At the right of a barbecue's bowl, an upright part must carry the lid's hinge and close the side of the cooking space.

Datum: the middle of the bowl, on top of its rim. x is to the right, y to the rear, z up.

- Rim: three M5 screws from above at x = 209, y = 0 and ±180.
- Outer face at x = 220, where a curved cover is welded on flush. Its top has a radius of 770 mm about y = 62, z = −696.5.
- Lid hinge: 6 mm pin at y = 258, z = 89.5. Warming-rack link: 6 mm pin at y = 70, z = 53.5.
- A stop bar, 8 wide and 16 high, is welded to the inner face, centred at z = 43.5. Its end at y = 276 must meet the lid's arm before anything else does.
- Loads: up to 50 N of the lid's weight on the hinge; about 110 N on the stop with the lid open.
- Hot, greasy, outdoors. 4,000 a year.

Both pins and the stop lie in one upright plane, so a flat plate with a folded foot does it: stainless 304, 2 mm thick, laser cut in one outline so that the pin holes are true to each other. It is polished after the cover and stop are welded on.

The foot turns inward, 19 mm wide and 412 mm long, with three 6 mm holes for the rim screws. The top edge follows the cover's 770 mm radius, so the two meet in a plain corner weld.

At the rear the plate rises into an ear round the hinge, with 14 mm from the pin's centre to the edges. Its rear edge is at y = 272, 4 mm short of the stop bar's end, so the lid's arm lands on the bar. The pin holes are 6.4 mm. Even 110 N across and 50 N down, 121 N together, on a 6 mm pin in 2 mm of plate is only 10 MPa of bearing.

CAD program (CadQuery, mm):

```python
"""Right trim cheek. Here z = 0 is 3.5 mm above the top of the bowl's rim, so heights are 3.5 less than in the brief."""

import math

import cadquery as cq

CLEAR5 = 5.5
BODY = 500
HALF = BODY / 2
ARM_Z = -17
TUBE = 25
RIM_X = 209
FRAME_TOP = ARM_Z + TUBE / 2
BOWL_T = 1
BOWL_TOP = FRAME_TOP + BOWL_T
ARCH_Y = 62
ARCH_Z = -700
CAP_R = 770
STOP_Y = 276
STOP_Z = 40
STOP_H = 16
CHEEK_X = 220
CHEEK_T = 2
PIN_D = 6
HINGE = (258, 86)
LINK_PIVOT = (70, 50)


def arch_at(r, y):
    return (y, ARCH_Z + (r**2 - (y - ARCH_Y) ** 2) ** 0.5)


RIM_SCREWS = [(RIM_X, y) for y in (-180, 0, 180)]


def flange(x, z, width, t, height):
    """A square flange, its height measured outside."""
    bend_x = x - 2 * t
    c = math.sqrt(0.5)
    return (
        cq.Workplane("XZ")
        .moveTo(x - height, z - 2 * t)
        .lineTo(bend_x, z - 2 * t)
        .threePointArc((bend_x + 2 * t * c, z - 2 * t * c), (x, z))
        .lineTo(x - t, z)
        .threePointArc((bend_x + t * c, z - t * c), (bend_x, z - t))
        .lineTo(x - height, z - t)
        .close()
        .extrude(width / 2, both=True)
    )


t, low = CHEEK_T, BOWL_TOP + 2 * CHEEK_T
front, ear = arch_at(CAP_R, 4 - HALF), arch_at(CAP_R, HINGE[0] - 52)  # the hinge's ear
crown = arch_at(CAP_R, (front[0] + ear[0]) / 2)
rear = [(HALF, low), (STOP_Y - 4, STOP_Z - STOP_H / 2 - 4)]  # carries the hood's stop

cheek = (
    cq.Workplane("YZ", origin=(CHEEK_X, 0, 0))
    .polyline([
        front,
        (front[0], low),
        *rear,
        (HINGE[0] + 14, HINGE[1] + 14),
        (HINGE[0] - 10, HINGE[1] + 14),
        ear,
    ])
    .threePointArc(crown, front)
    .close()
    .pushPoints([HINGE, LINK_PIVOT])
    .circle(PIN_D / 2 + 0.2)
    .extrude(-t)
    .edges("|X")
    .edges(">Z")
    .fillet(8)
)

screw_holes = (
    cq.Workplane("XY", origin=(0, 0, BOWL_TOP + CHEEK_T))
    .pushPoints(RIM_SCREWS)
    .circle((CLEAR5 + 0.5) / 2)
    .extrude(12 / 2, both=True)
)

result = cheek.union(flange(CHEEK_X, low, 412, t, 19)).cut(screw_holes)
```
